In the dry hull of a diving drone, a 54 × 42 × 120 mm lithium pack stands upright and is changed from above, held by a 20 mm strap; it may be 2 mm over size, and its cells swell by up to 10% along the 54 mm side. The part that holds it is lowered through a 108 mm opening onto four 8 mm posts with M3 inserts, on radius 46.5 at 22.5° either side of ±x; counting from their tops, the hull's floor lies 66 mm below, under a 93 mm throat. It also carries a power board on −y (68 × 128 mm, lower edge at −60, M3 holes at x ±16, 32 up, and x ±22, 100 up) and a flight controller on +y (M3 on a 30.5 mm square, centred at +54). A hard landing loads it with about 90 N from pack and trim plates; 20 a year.

The pack needs a close well, two boards need faces to stand on, and all of it hangs from four posts. One PA12 print, made standing, does this without brackets.

The well is 62 × 46 mm inside, which leaves 8 mm along the swelling side and 4 mm across for an oversize pack and soft padding. Its walls are 2 mm thick, and it is 115 mm high. The mouth flares by 2 mm a side to guide the pack in, and windows let air reach the cells.

Four lugs with saddles drop over the posts and take about 23 N each in a hard landing. Bosses carry the power board, and a panel of the same depth the flight controller; both stand 4 mm out from the wall, 6 mm with the wall itself. Their insert holes are blind, 5 mm deep, and leave 1 mm of plastic, so no metal faces the cells. The strap loops round a 6 mm bar at each end, under a notch where a finger can take the pack.

The model, in FreeCAD:

```python
"""Battery cradle. A well for the battery, which hangs on the hull's posts and carries the power board and the flight controller.

z = 0 is the cradle's underside, 64 mm below the posts' tops. TUB_Z, BAND_Z, CRADLE_Z, BOARD_Z and FC_Z count from the ground
on which the drone stands; tub and band are the hull's lower and middle parts.
"""

import math
import FreeCAD as App
import Part
from FreeCAD import Vector

TUB_Z, TUB_H = 70, 56
BAND_Z = TUB_Z + TUB_H
M3_CLEAR = 3.4
SHORT_INSERT = (4, 4)
PRINT_PLAY = 0.5  # between faces that stay as printed
POST_R, POST_D, POST_H = 46.5, 8, 15  # carry the battery cradle
POST_ANGLES = [22.5, 157.5, 202.5, 337.5]
TUB_FLOOR = 5
BATTERY_SIZE = (54, 42, 120)
BATTERY_EDGE = 3
BATTERY_Y = 1.5
BATTERY_ROOM = (8, 4)  # in the well: for a pack 2 over its size and the print's stray, and along x for 10% of swelling as well
STRAP_W = 20
STRAP_BAR_X = 35.5
CRADLE_Z, CRADLE_H, CRADLE_WALL = TUB_Z + TUB_FLOOR + 2, 115, 2
WELL = (BATTERY_SIZE[0] + BATTERY_ROOM[0], BATTERY_SIZE[1] + BATTERY_ROOM[1])
WELL_CORNER, FUNNEL = 2, (2, 6)  # the funnel: flare a side, height
END_WINDOW, BACK_WINDOW, WINDOW_FOOT = (24, 40), (32, 72), 16
STRAP_BAR_Z, STRAP_CHEEK = 103, 4
LUG_Z, LUG_T = BAND_Z + POST_H - CRADLE_Z, 4
INSERT_BOSS_D, INSERT_BOSS_H, INSERT_HOLE_L = 8, 6, 5  # blind, so that no metal faces the cells
BOARD_Y, PANEL_Y = (BATTERY_Y + side * (WELL[1] / 2 + INSERT_BOSS_H) for side in (-1, 1))  # faces that carry the power board and the flight controller
PANEL_W, PANEL_H, PANEL_WINDOW = 40, 44, 22
BOARD_Z = 81
BOARD_HOLES = [(-16, 32), (16, 32), (-22, 100), (22, 100)]
SOCKET_ROW = 4.2
FC_PITCH = 30.5
FC_Z = 195
ALONG_Y = Vector(0, 1, 0)
UPRIGHT = App.Rotation(Vector(1, 0, 0), 90)


def polar(r, angle):
    return r * math.cos(math.radians(angle)), r * math.sin(math.radians(angle))


def rounded_rectangle(width, height, radius):
    w, h = width / 2, height / 2
    x, y = w - radius, h - radius
    axis = Vector(0, 0, 1)
    return Part.Wire([
        Part.makeLine(Vector(-x, -h, 0), Vector(x, -h, 0)),
        Part.makeCircle(radius, Vector(x, -y, 0), axis, 270, 360),
        Part.makeLine(Vector(w, -y, 0), Vector(w, y, 0)),
        Part.makeCircle(radius, Vector(x, y, 0), axis, 0, 90),
        Part.makeLine(Vector(x, h, 0), Vector(-x, h, 0)),
        Part.makeCircle(radius, Vector(-x, y, 0), axis, 90, 180),
        Part.makeLine(Vector(-w, y, 0), Vector(-w, -y, 0)),
        Part.makeCircle(radius, Vector(-x, -y, 0), axis, 180, 270),
    ])


def rounded_block(width, height, radius, depth, placement):
    block = Part.Face(rounded_rectangle(width, height, radius)).extrude(Vector(0, 0, depth))
    block.Placement = placement
    return block


end = WELL[0] / 2
fc_z = FC_Z - CRADLE_Z
board_holes = [(x, BOARD_Z - CRADLE_Z + y) for x, y in BOARD_HOLES]
post_x, post_y = polar(POST_R, POST_ANGLES[0])

profile = [(end - post_x, LUG_T), (end - post_x, -3 * LUG_T), (-POST_D / 2 + 1, -LUG_T), (-POST_D / 2 + 1, 0), (0, 0), (0, LUG_T)]
points = [Vector(x, -POST_D / 2, z) for x, z in profile]
lug = Part.Face(Part.makePolygon(points + points[:1])).extrude(Vector(0, POST_D, 0))
lug = lug.fuse(Part.makeCylinder(POST_D / 2, LUG_T)).removeSplitter()
lug = lug.cut(Part.makeCylinder((POST_D + PRINT_PLAY) / 2, POST_H, Vector(0, 0, -POST_H)))
lug = lug.cut(Part.makeCylinder(M3_CLEAR / 2, LUG_T + 2, Vector(0, 0, -1))).removeSplitter()

lofts = []
for wall, floor in ((CRADLE_WALL, 0), (0, CRADLE_WALL)):  # the well, with a funnel at its mouth
    sections = []
    for z, grow in ((floor, wall), (CRADLE_H - FUNNEL[1], wall), (CRADLE_H, wall + FUNNEL[0])):
        section = rounded_rectangle(WELL[0] + 2 * grow, WELL[1] + 2 * grow, WELL_CORNER + grow)
        sections.append(section.translated(Vector(0, BATTERY_Y, z)))
    lofts.append(Part.makeLoft(sections, True, True))
cradle = lofts[0].cut(lofts[1]).removeSplitter()

# air for the cells
through = WELL[0] + 4 * CRADLE_WALL
end_windows = rounded_block(*END_WINDOW, 5, through, App.Placement(
    Vector(-through / 2, BATTERY_Y, WINDOW_FOOT + END_WINDOW[1] / 2), App.Rotation(Vector(1, 1, 1), 120)))
back_window = rounded_block(*BACK_WINDOW, 5, 2 * CRADLE_WALL, App.Placement(
    Vector(0, BATTERY_Y + WELL[1] / 2 + CRADLE_WALL, WINDOW_FOOT + BACK_WINDOW[1] / 2), UPRIGHT))
cradle = cradle.cut(end_windows).cut(back_window)

# A bar for the strap in each end, under a notch in which a finger takes the battery
cheek_x = end + CRADLE_WALL / 2
cheek_l = STRAP_BAR_X + STRAP_CHEEK - cheek_x
cheek_w, cheek_h = STRAP_W + 2 + 2 * STRAP_CHEEK, 2 * STRAP_CHEEK + 2
cheeks = [Part.makeBox(cheek_l, cheek_w, cheek_h, Vector(x, -cheek_w / 2, STRAP_BAR_Z - cheek_h / 2))
          for x in (cheek_x, -cheek_x - cheek_l)]
cradle = cradle.multiFuse(cheeks).removeSplitter()
cradle = cradle.cut(Part.makeBox(2 * POST_R, STRAP_W + 2, CRADLE_H,
                                 Vector(-POST_R, -STRAP_W / 2 - 1, STRAP_BAR_Z - STRAP_CHEEK - 2)))
bar_l = STRAP_W + 2 + STRAP_CHEEK
bars = [Part.makeCylinder(BATTERY_EDGE, bar_l, Vector(x, -bar_l / 2, STRAP_BAR_Z), ALONG_Y)
        for x in (-STRAP_BAR_X, STRAP_BAR_X)]
cradle = cradle.multiFuse(bars).removeSplitter()

# Four lugs, each with a saddle that locates on its post
lugs = []
for side in (1, -1):
    for y in (post_y, -post_y):
        placed = lug.copy()
        placed.Placement = App.Placement(Vector(side * post_x, y, LUG_Z), App.Rotation(Vector(0, 0, 1), 90 - 90 * side))
        lugs.append(placed)
cradle = cradle.multiFuse(lugs).removeSplitter()

# Bosses and a rib behind the power board
bosses = [Part.makeCylinder(INSERT_BOSS_D / 2, INSERT_BOSS_H, Vector(x, BOARD_Y, z), ALONG_Y) for x, z in board_holes]
rib_w = WELL[0] - 2 * WELL_CORNER
rib = Part.makeBox(rib_w, INSERT_BOSS_H, CRADLE_WALL,
                   Vector(-rib_w / 2, BOARD_Y, BOARD_Z - CRADLE_Z + SOCKET_ROW - CRADLE_WALL / 2))
cradle = cradle.multiFuse(bosses + [rib]).removeSplitter()
for x, z in board_holes:
    cradle = cradle.cut(Part.makeCylinder(SHORT_INSERT[0] / 2, INSERT_HOLE_L, Vector(x, BOARD_Y, z), ALONG_Y))

# Panel for the flight controller, with a lead-in for the battery at its top
inner_y, bottom, top = PANEL_Y - INSERT_BOSS_H, fc_z - PANEL_H / 2, fc_z + PANEL_H / 2
profile = [(inner_y, bottom), (PANEL_Y, bottom), (PANEL_Y, top), (inner_y + FUNNEL[0], top), (inner_y, top - FUNNEL[0])]
points = [Vector(-PANEL_W / 2, y, z) for y, z in profile]
panel = Part.Face(Part.makePolygon(points + points[:1])).extrude(Vector(PANEL_W, 0, 0))
cradle = cradle.fuse(panel).removeSplitter()
cradle = cradle.cut(rounded_block(PANEL_WINDOW, PANEL_WINDOW, 4, INSERT_BOSS_H,
                                  App.Placement(Vector(0, PANEL_Y, fc_z), UPRIGHT)))
for x in (-FC_PITCH / 2, FC_PITCH / 2):
    for z in (fc_z - FC_PITCH / 2, fc_z + FC_PITCH / 2):
        cradle = cradle.cut(Part.makeCylinder(SHORT_INSERT[0] / 2, INSERT_HOLE_L, Vector(x, PANEL_Y, z), -ALONG_Y))

result = cradle.removeSplitter()
Part.show(result)
```
